- Beds two lithium cells on the inside of a robot's battery lid, so that they don't rattle, slide or touch the steel.
- Cells: 14.5 mm diameter, 50 mm long, side by side with their axes 14.5 mm apart. Leads leave at one end.
- Datum: the lid's flat inner face, at its centre. The cells' axes lie 8 mm above it.
- A steel clamp, 24 mm wide, bridges both cells at mid-length. It is 29.4 mm wide inside, and its roof touches the cells 15.3 mm above the lid.
- When the lid is fitted, pad, cells and clamp pass through a window 72 × 62 mm with bevelled corners.
- Load: vibration and the cells' own 19 g each.
- 400 a year; the pad stays on the lid when cells are changed.

Rubber grips, insulates and damps at once, so one flat piece of NBR does the whole job, bonded to the lid. I cut it from 3 mm sheet by laser; 400 a year don't call for a mould.

Each cell is pressed into a slot. At the pad's top face a cell on its 8 mm axis is 10.4 mm wide, and the slot is 9.8 mm, so the rubber is squeezed about 0.3 mm on each side. The cell's underside stays 0.8 mm off the steel.

The slots are 50.6 mm long, which stops the cells from creeping endways, with 3.7 mm of rubber beyond each end. Between them stands a 4.7 mm rib. The outline, 58 × 29 mm, slips under the clamp and through the window.

CAD program (FreeCAD, mm):

```python
"""Cell pad."""

import FreeCAD as App
import Part
from FreeCAD import Vector


def oblong(u0, u1, v0, v1, radius, thick):
    """A flat piece on z = 0 with rounded corners, or sharp ones if the radius is 0."""
    block = Part.makeBox(u1 - u0, v1 - v0, thick, Vector(u0, v0, 0))
    if radius > 0:
        upright = [e for e in block.Edges if abs(e.CenterOfMass.z - thick / 2) < 1e-6]
        block = block.makeFillet(radius, upright)
    return block


CELL_D, CELL_LONG = 14.5, 50
THICK = 3

outline = oblong(-CELL_LONG / 2 - 4, CELL_LONG / 2 + 4, -CELL_D, CELL_D, 2, THICK)
openings = [oblong(-CELL_LONG / 2 - 0.3, CELL_LONG / 2 + 0.3, v - 4.9, v + 4.9, 0, THICK)
            for v in (-CELL_D / 2, CELL_D / 2)]  # each cell is pressed into a slot

result = outline.cut(openings)
Part.show(result)
```
